A pipette's volume is set by turning this spindle in a nut that cannot turn. All heights are from its lower end, with the pipette set to 10 µL.

The nut is M6×1 and occupies 28 to 40 mm. Setting shifts it up to 9.8 mm higher along the spindle, and 0.4 mm lower, where the spindle itself must stop it. A counter ring with a hexagonal hole, 6.7 mm across flats, sits at 9.4 to 13.4 mm. It must turn with the spindle while the spindle slides 13 mm down through it.

The knob's stem has a socket 5.5 mm deep, 4.9 mm round with flats 3.64 mm apart, ending at 55.3 mm. An M2×8 screw clamps it through a 3.2 mm web. From below, a piston head with a 2.8 mm peg, 3.5 mm long, pushes up with 7.3 N.

Worst torque is 0.3 N·m. Quantity: 50,000 a year.

The ring needs a hexagon and the nut a thread, so I start from brass hexagon bar, 6.5 mm across flats. It machines freely, and only the two flats for the knob need milling.

The hexagon runs from the lower end to 27.6 mm. That covers the ring through the whole slide, and its upper face meets the nut after 0.4 mm, which makes the stop. A 2 mm relief follows, then M6×1 up to 49.3 mm, enough for all settings.

The top 6 mm is turned to 4.7 mm and milled to 3.5 mm across flats. The screw's hole runs down its middle, so I count only a tube 3.5 mm outside and 2 mm inside. At 0.3 N·m the shear there is at most about 16 × 300 × 3.5 / (π × (3.5⁴ − 2⁴)) = 40 MPa, low for brass. An M2 thread, 6 mm deep, takes the 4.8 mm of screw that reaches it.

A 3 mm hole, 5 mm deep, centres the piston head's peg with 0.1 mm a side. The hexagon's lower corners are chamfered, to find their way into the ring.

CAD program (CadQuery, mm):

```python
"""Spindle. Hexagon bar, M6x1 above it, flats for the stem, a hollow for the piston head"""

import math
import cadquery as cq

POINT = math.tan(math.radians(31))  # slope of a drill's point
SCREW_D = 6
PITCH = 1
TURNS_UP = 0.4
SHOULDER_Z = 80
LOCK_D = 2
LOCK_PITCH = 0.4
LOCK_TAP = 6
LOCK_DRILL = 7.5
HEX = 6.5
HEX_CHAMFER = 0.8
SPINDLE_Z = 40
SPINDLE_TOP_Z = 95.3
RELIEF = 2
SOCKET = (3, 5)
SEAT_D, SEAT_FLATS, SEAT_H, FLAT_H = 4.7, 3.5, 6, 5.8
NUT_H = 12
HEX_TOP_Z = SHOULDER_Z - NUT_H - TURNS_UP * PITCH


def half_section(*points):
    """Radii and heights, to revolve about Z."""
    return cq.Workplane("XZ").polyline(points).close()


def drilled(d, depth):
    """Half section of a hole from a drill of 118 degrees."""
    return half_section((0, 0), (d / 2, 0), (d / 2, depth), (0, depth + POINT * d / 2))


hexagon, top = HEX_TOP_Z - SPINDLE_Z, SPINDLE_TOP_Z - SPINDLE_Z
seat, r, root, corner = top - SEAT_H, SCREW_D / 2, SEAT_D / 2, HEX / math.sqrt(3)

chamfer = half_section(
    (corner - HEX_CHAMFER, 0), (corner + 1, 0), (corner + 1, HEX_CHAMFER + 1)
).revolve(360, (0, 0, 0), (0, 1, 0))
shank = half_section(
    (0, hexagon),
    (root, hexagon),
    (root, hexagon + RELIEF),
    (r, hexagon + RELIEF),
    (r, seat - r + root),
    (root, seat),
    (root, top - 0.3),
    (root - 0.3, top),
    (0, top),
).revolve(360, (0, 0, 0), (0, 1, 0))
flats = (
    cq.Workplane("XY", origin=(0, 0, top - FLAT_H))
    .pushPoints([(0, SEAT_FLATS / 2 + 1), (0, -SEAT_FLATS / 2 - 1)])
    .rect(SCREW_D, 2)
    .extrude(SEAT_H)
)
socket = drilled(*SOCKET).revolve(360, (0, 0, 0), (0, 1, 0))
lock = (
    drilled(LOCK_D - LOCK_PITCH, LOCK_DRILL)
    .revolve(360, (0, 0, 0), (0, 1, 0))
    .rotate((0, 0, 0), (1, 0, 0), 180)
    .translate((0, 0, top))
)
thread = cq.Workplane("XY", origin=(0, 0, top)).circle(LOCK_D / 2).extrude(-LOCK_TAP)

spindle = (
    cq.Workplane("XY")
    .polygon(6, 2 * corner)
    .extrude(hexagon)
    .cut(chamfer)
    .union(shank)
    .cut(flats)
    .cut(socket)
    .cut(lock)
    .cut(thread)
)

result = spindle
```
